Behind this lid are the keys that release a robot's brakes by hand; it holds their rubber mat over a window, 38 × 108 mm, in a 5 mm aluminium panel and keeps dust and oil mist out. From the window's middle, six 8 mm keys stand 14.5 mm to the left, from 43 mm below to 27 mm above at 14 mm pitch, a seventh 47 mm above in the same column, and a lamp shines 6 mm to the left and 37 mm above; the key tops end 3.2 mm off the panel and must not be pressed by accident, while the mat, a 1.5 mm sheet, seals when squeezed to 1.2 mm. Neighbouring parts leave 27.5 mm to the left and 28.5 mm to the right; 300 lids are needed a year.

A flat lid is enough, so it is laser cut from 5052 sheet, with no press tool to pay for.

The squeezed mat takes 1.2 mm and the keys end at 3.2, so a 2 mm sheet leaves them flush, and a hand leaning on the panel presses none.

The lid measures 54 × 146 mm. That fits between the neighbours and leaves 8 mm beside the window and 19 mm above and below it. Six M3 screws stand in those margins, 45 mm apart across and 68.5 mm along, and squeeze the mat all round.

The key holes are 9 mm, which gives each key 0.5 mm all round and leaves 5 mm of metal between holes at the 14 mm pitch. The narrowest web, between a middle screw and a key, is 1.9 mm. The lamp shows through a 3 mm hole.

On a bare lid nothing tells which of the six like keys frees which axis, and the wrong one can let the arm drop on someone. So the lid is painted grey and its outer face then screen printed in black two-pack ink, which resists oil; the screen is its only tool. The print is 5 mm high and starts 3 mm to the right of the key holes, level with each key, where the sheet is free: the axis numbers 1 to 6 from the lowest key up, and ENABLE beside the seventh, which must be held together with any of them. ENABLE is at most 29 mm long, and so ends 5 mm or more short of the lid's edge. The board's designer is asked to wire the six switches in the same order, with axis 1 lowest.

The model, in build123d:

```python
"""Service lid."""

import math
from build123d import *

CLEARANCE = {3: 3.4, 4: 4.5, 5: 5.5, 6: 6.6}
LID_THICK = 2
SERVICE_LID = (54, 146, 5)
SERVICE_SCREWS = [(x, y) for x in (-22.5, 22.5) for y in (-68.5, 0, 68.5)]
BUTTON_X, BUTTON_FIRST, BUTTON_PITCH, ENABLE_AT, BUTTON_HOLE, LAMP_AT, LAMP_HOLE = -14.5, -43, 14, 47, 9, (-6, 37), 3
BUTTONS = [*((BUTTON_X, BUTTON_FIRST + BUTTON_PITCH * k) for k in range(6)), (BUTTON_X, ENABLE_AT)]  # one key a brake, and the enable key
WAYS = {"+X": (1, 0, 0), "-X": (-1, 0, 0), "+Y": (0, 1, 0), "-Y": (0, -1, 0), "+Z": (0, 0, 1), "-Z": (0, 0, -1)}
CUT = Mode.SUBTRACT


def facing(way, at=(0, 0, 0), turn=0):
    """The plane at a place that looks along one of the six ways."""
    x = Vector(0, 1, 0) if way[1] == "X" else Vector(1, 0, 0)
    return Plane(at, x_dir=x.rotate(Axis((0, 0, 0), WAYS[way]), turn), z_dir=WAYS[way])


def on(way, level, spots):
    """Places on a level across one of the axes."""
    k = "XYZ".index(way[1])
    return [Vector(*spot[:k], level, *spot[k:]) for spot in spots]


def spun(profile):
    """The solid that a half section of (diameter, height) points sweeps about z."""
    return Solid.revolve(Face(Wire.make_polygon([(d / 2, 0, z) for d, z in profile])), 360, Axis.Z)


def post(way, places, d, high, mode=Mode.ADD, draft=0):
    """Round bosses or holes that rise from places along way; with draft they narrow as they rise."""
    shape = spun([(0, 0), (d, 0), (d - 2 * high * math.tan(math.radians(draft)), high), (0, high)])
    add([facing(way, at) * shape for at in places], mode=mode)


def round_holes(spots, d):
    with Locations(*spots):
        Circle(d / 2, mode=CUT)


def service_sheet(thick):
    with BuildSketch() as sketch:
        RectangleRounded(*SERVICE_LID)
        round_holes(SERVICE_SCREWS, CLEARANCE[3])
    return Solid.extrude(sketch.sketch.face(), (0, 0, thick))


# The outer face, at z = LID_THICK, is printed after painting: 1 to 6 beside the brakes' keys from the lowest up, and ENABLE beside the seventh
with BuildPart() as part:
    add(service_sheet(LID_THICK))
    post("+Z", on("+Z", 0, BUTTONS), BUTTON_HOLE, LID_THICK, CUT)
    post("+Z", on("+Z", 0, [LAMP_AT]), LAMP_HOLE, LID_THICK, CUT)

result = part.part
```
